Design the lever that carries a hub motor and a castor on one side of a delivery robot. All positions are from its pivot axis.

- Pivot: a steel boss, 25 mm outside.
- Motor: 72 mm behind, 35 below; 50 mm square flange, 20 mm pilot, four M6 on a 36 mm square.
- Castor seat: a plate with its top 9 mm below, centred 122 ahead; the swivel is 31 mm outboard of the motor's flange.
- Damper: M5 shoulder screw 110 behind, 48 below; 70 N.
- In the way: a floor plate 19 to 76 mm ahead, top 11 below; under it a cross wall, 17 ahead.
- Rubber stops, 30 mm long: centred 58 ahead with the top 1 below, met when the castor has dropped 7 degrees; centred 130 behind with the top 69 below, met when it has risen 5.

Worst load: 250 N up at the castor wheel, 151 mm ahead, sill blows included. Yearly need: 600.

Everything on this lever lies in one upright plane, apart from the castor, so a flat plate can join it all. I laser cut it from 8 mm mild steel and weld in the boss and the castor seat.

From the seat the plate arches over the floor plate, then drops behind the cross wall to the motor. The arch is most stressed 43 mm ahead of the pivot, where it is about 24 mm deep. There the castor's 250 N gives 250 × 108 = 27 N m, and 27,000 / (8 × 24² / 6) = 35 MPa. The castor's sideways offset adds twist, which the 8 mm thickness takes.

Two edges are cut at 7 and 5 degrees, so that they land flat on the rubber at the ends of the swing. The tail runs on past the motor to reach the damper and the rear stop. The plate's full thickness is tapped M5 for the damper. The motor's pilot bore is reamed to 20 mm, and its four screws pass through 6.6 mm holes.

CAD program (OpenSCAD, mm):

```openscad
// Rocker arm. From the castor's seat it arches over the bottom plate, passes the pivot and drops to the hub motor; x runs rearward from the middle of the robot's length, y upward from the floor, so the pivot axis is at x = -80, y = 120.

$fn = 96;

CLEAR_6 = 6.6;  // clearance hole
SIDES = [1, -1];
SHELL_Z = 105;
PLATE_T = 4;
PLATE_Z = SHELL_Z + PLATE_T;
WHEEL_D = 170;
WHEEL_Y = -8;
AXLE_Z = WHEEL_D / 2;
CRADLE_T = 3;
CRADLE_Z = 38;
CASTOR_Y = 202;
PIVOT_Y = -80;
PIVOT_Z = 120;
// degrees that the castor falls and rises; a 12 mm sill takes 5.6 and 3.3, the foot of a 5 degree ramp 3.9
DROOP = 7;
BUMP = 5;
MOTOR_FLANGE = 50;
PILOT_D = 20;
MOTOR_HOLES = 36;
ARM_T = 8;
ARM_FOOT = 40;
ARM_BELLY_Z = 58;
ARM_CREST_Z = 152;
SEAT_T = 6;
SEAT_WAY_Y = [-250, -156];
ROCKER_STOP = [20, 30, 10];
DROOP_STOP_Y = -138;
BUMP_STOP_Y = 50;
CRADLE_FLOOR = CRADLE_Z + CRADLE_T;
BOSS_D = 25;
BOSS_FIT = 0.2;
DAMPER_FOOT = [30, 72];
CREST_R = 40;

function turn(p, a) = [p.x * cos(a) - p.y * sin(a), p.x * sin(a) + p.y * cos(a)];

// Front and rear end of the arm's edge that lies flat on the rubber stop at y, z when the castor has risen by swing.
function stop_face(y, z, swing) = [
    for (e = [-1, 1])
        [PIVOT_Y, PIVOT_Z]
        + turn([y + e * ROCKER_STOP[1] / 2 - PIVOT_Y, z + ROCKER_STOP[2] - PIVOT_Z], swing)
];

// Arc of radius r that rounds the outer corner p between its neighbours a and b, counterclockwise.
function round_corner(a, p, b, r, steps = 12) =
    let (
        u = (a - p) / norm(a - p),
        v = (b - p) / norm(b - p),
        h = acos(u * v) / 2,
        centre = p + (u + v) / norm(u + v) * r / sin(h),
        start = p + u * r / tan(h) - centre
    )
    [for (i = [0:steps]) centre + turn(start, (180 - 2 * h) * i / steps)];

seat = SHELL_Z + SEAT_T;
toe = -CASTOR_Y - ARM_FOOT / 2;
heel = -CASTOR_Y + ARM_FOOT / 2;
half = MOTOR_FLANGE / 2 + 3;
tail = stop_face(BUMP_STOP_Y, CRADLE_FLOOR, BUMP);

// Corners of the arm's back, from the motor to the castor
motor_top = [WHEEL_Y + half, AXLE_Z + half];
pivot_top = [PIVOT_Y + 10, PIVOT_Z + 22];
crest = [SEAT_WAY_Y[1], ARM_CREST_Z];
toe_top = [toe, seat + 16];

module outline() {
    polygon([
        [toe, seat],
        [heel, seat],
        each stop_face(DROOP_STOP_Y, PLATE_Z, -DROOP),
        [PIVOT_Y - 20, PIVOT_Z - 4],
        [PIVOT_Y - 13, PIVOT_Z - 18],
        [WHEEL_Y - half, ARM_BELLY_Z],
        [WHEEL_Y + half, ARM_BELLY_Z],
        each tail,
        [tail[1].x, AXLE_Z],
        motor_top,
        each round_corner(motor_top, pivot_top, crest, CREST_R),
        each round_corner(pivot_top, crest, toe_top, CREST_R),
        toe_top
    ]);
}

module arm() {
    linear_extrude(height = ARM_T, center = true)
        difference() {
            outline();
            translate([PIVOT_Y, PIVOT_Z]) circle(d = BOSS_D + BOSS_FIT);
            translate([WHEEL_Y, AXLE_Z]) {
                circle(d = PILOT_D);
                for (s = SIDES, e = SIDES)
                    translate([s, e] * MOTOR_HOLES / 2) circle(d = CLEAR_6);
            }
            translate(DAMPER_FOOT) circle(d = 5);
        }
}

arm();
```
